A surgical cart's front right castor hangs on a steel beam outside the body. A cover must hide beam and bolts from view, mops and shoes. Positions are from the castor's axis; heights are from the floor.

- Beam: 60 mm wide, top at 179 mm, running inward and backward. Two M4 screws come up through it, at 32 mm inboard and 9 mm behind, and at 0 mm inboard and 33 mm behind.
- Side rail: from 115 to 228 mm high, its outer face 22 mm inboard. It begins 165 mm behind; the cover continues its line.
- Floor plate: on the beam, from 179 to 199 mm high. Its front edge is 55 mm behind; from 58 mm inboard it slants to a side edge 28 mm inboard, which begins 83 mm behind.
- Body shell, from 200 mm up: its front slants from about 139 mm inboard and 80 mm behind to 49 mm inboard and 126 mm behind, then rounds a corner into a side about 39 mm inboard. Follow it closely without touching.
- The castor swivels freely below 115 mm, and its pedal must stay in reach of a foot.
- Kicks and daily mopping. 60 a year.

The cover has to follow a sculpted body on one side and a straight rail on another. At 60 a year, without a mould, printing suits that best. PETG is tough enough for kicks; sanding and paint give a surface that wipes clean.

It is an open hood, about 191 x 203 mm and 113 mm high, with 3.6 mm walls and a 9 mm radius round the top edge. Its lower edge stops at 115 mm, level with the rail and above the swivelling castor, so the pedal stays free.

The body's own shape, moved away by 0.7 mm sideways and forward, is cut from the cover, so the gap stays narrow and even.

Two bosses of 14 mm reach down from the top onto the beam. Each holds a threaded insert, so the screws enter from below and none shows. The hood is printed on its top: the hollow opens upward, and the bosses grow without support. The 9 mm radius then starts on the bed: its first 2.6 mm of height overhang by more than 45 degrees, so they are printed on support and sanded smooth.

The part in build123d (millimetres):

```python
"""Front right outrigger cover. The others are its mirror images, the rear ones cut to the body's round corner.

The origin lies on the floor, on the cart's centre line; x runs outboard, y backward and z up. The castor's axis stands at x = 284, y = -105.
"""

import math
from dataclasses import dataclass
from functools import cache
from build123d import *

HALF_WIDTH, FRONT_Y, SEAM_Y = 248, -46, 110
REAR_Y, REAR_R = 460, 30
PLATE_Z, PLATE_T = 179, 20
FLOOR_Z = PLATE_Z + PLATE_T
SHELL_Z = FLOOR_Z + 1
LEDGE_Z = 822
EDGE_R = 14
SHELL_DRAFT = 3
FACET_X, FACET_Y, CORNER_R = 145, -25, 22
BULGE_ROWS = [(190, 2, 130, 192), (300, 14, 108, 186), (420, 30, 72, 176), (540, 48, 34, 164), (600, 50, 26, 150), (660, 22, 22, 132), (720, 0, 20, 120), (840, 0, 20, 120)]  # z, depth, half width of crown and foot
CASTOR_X, CASTOR_YS, CASTOR_H = 284, (-105, 515), 115
MIDDLE_Y = sum(CASTOR_YS) / 2
OUTRIGGER_TOP, OUTRIGGER_WALL, RAIL_X, RAIL_Y = 228, 3.6, 262, 60
OUTRIGGER_PLAN = [(131, RAIL_Y, 0), (131, -56, 0), (196, -56, 40), (252, -143, 22), (322, -143, 16), (322, -80, 30), (RAIL_X, -2, 50), (RAIL_X, RAIL_Y, 0)]  # x, y, corner radius
BOTTOM = (Align.CENTER, Align.CENTER, Align.MIN)
FLIP = Rot(180, 0, 0)


def tan(degrees):
    return math.tan(math.radians(degrees))


def polar(r, degrees):
    return r * math.cos(math.radians(degrees)), r * math.sin(math.radians(degrees))


def blend(rows, steps, count):
    """Rows at even steps, on curves that pass through the given ones and never overshoot them."""
    rates = [[(v - u) / h for u, v in zip(a, b)] for a, b, h in zip(rows, rows[1:], steps)]
    slopes = [rates[0], *([2 * p * q / (p + q) if p * q > 0 else 0 for p, q in zip(a, b)] for a, b in zip(rates, rates[1:])), rates[-1]]
    out = []
    for i in range(count):
        s, k = i * sum(steps) / (count - 1), 0
        while k < len(steps) - 1 and s > steps[k]:
            s, k = s - steps[k], k + 1
        t, h = s / steps[k], steps[k]
        out.append([(1 + 2 * t) * (1 - t) ** 2 * a + t * (1 - t) ** 2 * h * p + t * t * (3 - 2 * t) * b + t * t * (t - 1) * h * q
                    for a, b, p, q in zip(rows[k], rows[k + 1], slopes[k], slopes[k + 1])])
    return out


def rounded_outline(corners):
    """A face from corners (x, y, radius)."""
    with BuildSketch() as plan:
        with BuildLine():
            Polyline(*[c[:2] for c in corners], close=True)
        make_face()
        for x, y, radius in corners:
            if radius:
                fillet(plan.vertices().sort_by_distance((x, y, 0))[0], radius)
    face = plan.sketch.face()
    return face if face.normal_at().Z > 0 else -face


def halfspace(plane, size=1500):
    """All that lies on the side to which the plane looks."""
    return plane.location * Solid.make_box(size, size, size, Plane((-size / 2, -size / 2, 0)))


def slab(x0, x1, y0, y1, z0, z1):
    return Solid.make_box(x1 - x0, y1 - y0, z1 - z0, Plane((x0, y0, z0)))


PITCH = {2.5: 0.45, 3: 0.5, 4: 0.7, 5: 0.8, 6: 1, 8: 1.25, 10: 1.5, 12: 1.75}
INSERT_HOLE, INSERT_L = 5, 8  # M4 heat-set inserts


@dataclass(frozen=True)
class Holes:
    """Like holes. Each place is a mouth, with z pointing out of the metal."""
    places: tuple
    d: float
    depth: float
    kind: str = "drill"  # or "tap", "ream"
    blind: bool = False
    sink: tuple = None  # a counterbore's diameter and depth
    cone: float = 0  # a countersink's diameter

    @property
    def drill_d(self):
        size = self.d - {"tap": PITCH.get(self.d), "ream": 0.2}.get(self.kind, 0)
        return round(size + 0.001, 1) if size > 2.5 else round(size, 2)

    @property
    def drill_depth(self):
        return self.depth + self.blind * {"tap": 2 * PITCH.get(self.d, 0), "ream": 1}.get(self.kind, 0)

    @property
    def seats(self):
        """Where the screws' heads bear."""
        return [p * Pos(0, 0, -self.sink[1] if self.sink else 0) for p in self.places]


def spots(points, z, up=True, at=Location()):
    return tuple(at * Pos(x, y, z) * (Location() if up else FLIP) for x, y in points)


def drill(*families, over=0.0):
    """Cuts families of holes from the part that is being built; over: how far they begin above their mouths."""
    for h in families:
        r, core = h.d / 2, h.drill_d / 2
        mouth = [(h.sink[0] / 2, over), (h.sink[0] / 2, -h.sink[1]), (r, -h.sink[1])] if h.sink else [(h.cone / 2, over), (r, r - h.cone / 2)] if h.cone else [(r, over)]
        line = [(0, over), *mouth, (r, -h.depth)]
        if h.blind and core < r:
            line += [(core, -h.depth), (core, -h.drill_depth)]
        line.append((0, -h.drill_depth - h.blind * core * tan(31)))
        cutter = Solid.revolve(Face(Wire.make_polygon([(u, 0, v) for u, v in line])), 360, Axis.Z)
        add([p * cutter for p in h.places], mode=Mode.SUBTRACT)


def front_y(x, depth, crown, foot):
    """The front shell's face: two facets that meet in a shallow bow, and a bulge in the middle."""
    bow = (FACET_Y - FRONT_Y) * (abs(x) / FACET_X) ** 2.4
    t = min(max((foot - abs(x)) / (foot - crown), 0), 1)
    return FRONT_Y + bow - depth * t * t * (3 - 2 * t)


@cache
def front_skin(wall=0.0):
    """The front shell as a solid, from 10 below its lower edge to its top, reaching past its rear edge."""
    back, lean, corner = SEAM_Y + 20, SHELL_DRAFT, CORNER_R - wall
    x0 = HALF_WIDTH - CORNER_R + 9  # where the facet runs into the corner
    rows = blend(BULGE_ROWS, [b[0] - a[0] for a, b in zip(BULGE_ROWS, BULGE_ROWS[1:])], 20)
    y0, rise = front_y(x0, *rows[0][1:]), front_y(x0 + 0.5, *rows[0][1:]) - front_y(x0 - 0.5, *rows[0][1:])
    slant = math.degrees(math.atan(rise))
    centre = Vector(x0, y0) + Vector(*polar(CORNER_R, 90 + slant))
    centre += Vector(HALF_WIDTH - (SEAM_Y - centre.Y) * tan(lean) - CORNER_R / polar(1, lean)[0] - centre.X, 0)  # the side meets the seam at full width
    x0 = centre.X + polar(CORNER_R, slant - 90)[0]
    sections = []
    for k, (z, *bulge) in enumerate(rows):
        below, above = rows[max(k - 1, 0)], rows[min(k + 1, len(rows) - 1)]
        arc = [centre + Vector(*polar(corner, a), z) for a in (slant - 90, (slant - 90 - lean) / 2, -lean)]
        side = [arc[2], Vector(arc[2].X + (back - arc[2].Y) * tan(lean), back, z)]
        face = []
        for x in (x0 * j / 14 for j in range(-13, 14)):
            across = front_y(x + 0.5, *bulge) - front_y(x - 0.5, *bulge)
            up = (front_y(x, *above[1:]) - front_y(x, *below[1:])) / (above[0] - below[0])
            reach = wall * math.sqrt(1 + across**2 + up**2) / (1 + across**2)
            face.append(Vector(x - across * reach, front_y(x, *bulge) + reach, z))
        left = lambda points: [Vector(-p.X, p.Y, p.Z) for p in points[::-1]]
        ways = [Vector(*polar(x0 / 14 * math.hypot(1, rise), s * slant)) for s in (-1, 1)]
        sections.append(Wire([
            Edge.make_line(*left(side)), Edge.make_three_point_arc(*left(arc)),
            Edge.make_spline([left(arc)[2], *face, arc[0]], ways, parameters=list(range(29)), scale=False),
            Edge.make_three_point_arc(*arc), Edge.make_line(*side), Edge.make_line(side[1], left(side)[0])]))
    ledge = Plane((0, SEAM_Y, LEDGE_Z - wall), x_dir=(1, 0, 0), z_dir=(0, -tan(lean), 1))
    with BuildPart() as skin:
        add(Solid.make_loft(sections))
        add(halfspace(ledge), mode=Mode.SUBTRACT)
        rim = skin.faces().sort_by(Axis.Z)[-1].edges().sort_by(Axis.Y)[:-1]
        fillet(rim, EDGE_R + 2 - wall)
    return skin.part.solid()


@cache
def outrigger_skin(wall=0.0):
    """The front right outrigger cover as a solid."""
    plan = rounded_outline([(x, y + 20 * (y == RAIL_Y), r) for x, y, r in OUTRIGGER_PLAN])
    with BuildPart() as skin:
        with BuildSketch(Plane.XY.offset(CASTOR_H - wall)):
            add(plan)
            if wall:
                offset(amount=-wall, kind=Kind.INTERSECTION)
        extrude(amount=OUTRIGGER_TOP - CASTOR_H)
        fillet(skin.edges().group_by(Axis.Z)[-1].sort_by(Axis.Y)[:-1], 9 - wall)
    return skin.part.solid()


PLATE_FRONT, GAP = -50, 0.5  # GAP: between covers that have no gasket
BEAM_T = 25
BEAM_AT = 127
BEAM_LUGS = ((26, 20), (26, -20))
BEAM_Z = PLATE_Z - BEAM_T
BEAMS = [Pos(sx * CASTOR_X, y, BEAM_Z) * Rot(0, 0, sy * (90 + sx * (BEAM_AT - 90))) for y, sy in zip(CASTOR_YS, (1, -1)) for sx in (1, -1)]
OUTRIGGER_BOSSES = [tuple((BEAMS[0] * Pos(u, v, 0)).position)[:2] for u, v in BEAM_LUGS]
rear = False
left = False

corner = rounded_outline([(0, 2 * MIDDLE_Y - REAR_Y - GAP, 0), (HALF_WIDTH + GAP, 2 * MIDDLE_Y - REAR_Y - GAP, REAR_R + GAP), (HALF_WIDTH + GAP, 200, 0), (0, 200, 0)])
body = Pos(0, 0, PLATE_Z - 1) * Solid.extrude(corner, (0, 0, 100)) if rear else Pos(GAP + 0.2, -GAP - 0.2, 0) * front_skin()
with BuildPart() as cover:
    add(outrigger_skin() & slab(0, 400, -200, RAIL_Y, 0, 400))
    add(outrigger_skin(OUTRIGGER_WALL), mode=Mode.SUBTRACT)
    add(slab(0, 200, PLATE_FRONT - 1, 200, 0, SHELL_Z), mode=Mode.SUBTRACT)
    add(body, mode=Mode.SUBTRACT)
    with Locations(*[(*p, PLATE_Z) for p in OUTRIGGER_BOSSES]):
        Cylinder(7, OUTRIGGER_TOP - 1 - PLATE_Z, align=BOTTOM)
    drill(Holes(spots(OUTRIGGER_BOSSES, PLATE_Z, up=False), INSERT_HOLE, INSERT_L + 4))
    if rear != left:
        mirror(about=Plane.YZ, mode=Mode.REPLACE)

result = cover.part
```
